Please design the front closure of a robot's forearm joint. It holds the outer ring of the main bearing in the housing and carries the joint's seal. Take the housing's front face as zero, forward positive.

The housing's collar is 116 mm across and has eight M3 threads on a 107 mm circle. The bearing, 70 × 100 mm, stands 2 mm out of it, and may be up to 0.12 mm narrower than nominal. Its inner ring turns and is 84 mm outside. The lip seal is 95 mm outside, 8 mm wide, and runs on an 80 mm track. A flange 116 mm across turns at +14, at up to 600°/s, so nothing may project past +13.5.

The forearm tilts the bearing with up to 330 N m. Coolant splashes the outside. 400 are needed each year.

The closure must always press on the bearing, even a narrow one, and never on the housing first. Its pocket for the outer ring is therefore 1.85 mm deep where the bearing stands out 2 mm. The 0.15 mm gap left at the housing's face covers the bearing's 0.12 mm tolerance, but leaves only 0.03 mm for machining. I therefore tolerance the pocket's depth +0/−0.05 mm: shallower, never deeper. The bearing's seat in the housing needs the same +0/−0.05 mm in depth, which I ask of the housing's designer. The gap is then 0.03 to 0.25 mm.

Left open, this gap would let coolant creep through it and the screw holes into the bearing. At assembly the housing's whole front face therefore gets flange sealant that fills 0.25 mm, round every screw hole and kept off the bearing. Both faces of the joint stay free of paint and grease for it, and it is renewed whenever the closure comes off.

I turn it from 7075-T6 tube, 116 mm outside to match the collar, ending at +13. A 91 mm shoulder bears on the outer ring and clears the turning one by 3.5 mm. Ahead of it is the 95 × 8 mm seat for the seal.

Tilt loads the worst screw with 4 × 330 / (8 × 0.107) = 1.5 kN, within an M3's preload of nearly 4 kN. Under such a small head that preload presses with about 260 MPa, close to the yield of 6061, hence 7075. Counterbores of 6 mm sink the heads 0.5 mm below the front. The outside is painted.

The part in FreeCAD (millimetres):

```python
"""Bearing ring. z runs forward along the forearm joint's axis (axis 4); the housing's front face is at z = 105."""

import math
import FreeCAD as App
import Part
from FreeCAD import Vector


def polar(r, angle):
    return r * math.cos(math.radians(angle)), r * math.sin(math.radians(angle))


def ring(d, count, first=0):
    return [polar(d / 2, first + 360 * k / count) for k in range(count)]


CLEARANCE = {3: 3.4, 4: 4.5, 5: 5.5, 6: 6.6, 8: 9, 10: 11, 12: 13.5}


class Screws:
    """Like screws in one pattern; grip is the thickness that they clamp. Cap screws are class 12.9, zinc flake; all without a lock nut go in with thread locker."""

    def __init__(self, d, length, grip, spots):
        self.d = d
        self.length = length
        self.grip = grip
        self.spots = spots

    @property
    def hole(self):
        return CLEARANCE[self.d]


NIP = 0.15  # by which the crossed rollers' outer rings stand proud of their seats; they are sold up to 0.12 narrow
COLLAR_R = 58
COLLAR_X = (95, 118)
REDUCER_4_X = 72
R4_FACE = 19
HUB_BEARING, HUB_SEAL, HUB_SPACER = (70, 100, 13), (80, 95, 8), (30, 80, 3)  # these crossed rollers are axis 4's only output bearing
HUB_BEARING_X = REDUCER_4_X + R4_FACE + HUB_SPACER[2]
HUB_BEARING_END = HUB_BEARING_X + HUB_BEARING[2]
NOSE_X, BEARING_RING_LIP = HUB_BEARING_END - 2, 91  # the collar's front is a ring that clamps them
BEARING_RING_SCREWS, BEARING_RING_SINK = Screws(3, 16, 9.5, ring(107, 8, 22.5)), 6


def steps(outside, inside, edge):
    """Half the section of a turned piece from its steps (diameter, from, to), with every outer corner chamfered."""
    points = [Vector(d / 2, 0, z) for d, *zs in outside for z in zs]
    points += [Vector(d / 2, 0, z) for d, *zs in inside for z in zs][::-1]
    broken = []
    for before, corner, after in zip(points[-1:] + points[:-1], points, points[1:] + points[:1]):
        a, b = before - corner, after - corner
        if a.cross(b).y <= 0:
            broken.append(corner)
        else:
            broken += [corner + v * (edge / v.Length) for v in (a, b)]
    return Part.Face(Part.makePolygon(broken + broken[:1]))


# The bearing's pocket, from start to HUB_BEARING_END, is 1.85 deep, +0/-0.05. Flange sealant fills the gap between start and the housing's face
start, seal, end = NOSE_X + NIP, COLLAR_X[1] - HUB_SEAL[2], COLLAR_X[1]
seat = NOSE_X + BEARING_RING_SCREWS.grip
section = steps(
    [(2 * COLLAR_R, start, end)],
    [(HUB_BEARING[1], start, HUB_BEARING_END), (BEARING_RING_LIP, HUB_BEARING_END, seal), (HUB_SEAL[1], seal, end)],
    0.4,
)
clamp = section.revolve(Vector(0, 0, 0), Vector(0, 0, 1), 360)

holes = []
for x, y in BEARING_RING_SCREWS.spots:
    holes.append(Part.makeCylinder(BEARING_RING_SCREWS.hole / 2, BEARING_RING_SCREWS.grip + 1, Vector(x, y, NOSE_X)))
    holes.append(Part.makeCylinder(BEARING_RING_SINK / 2, end - seat + 1, Vector(x, y, seat)))
clamp = clamp.cut(holes)

result = clamp
Part.show(result)
```
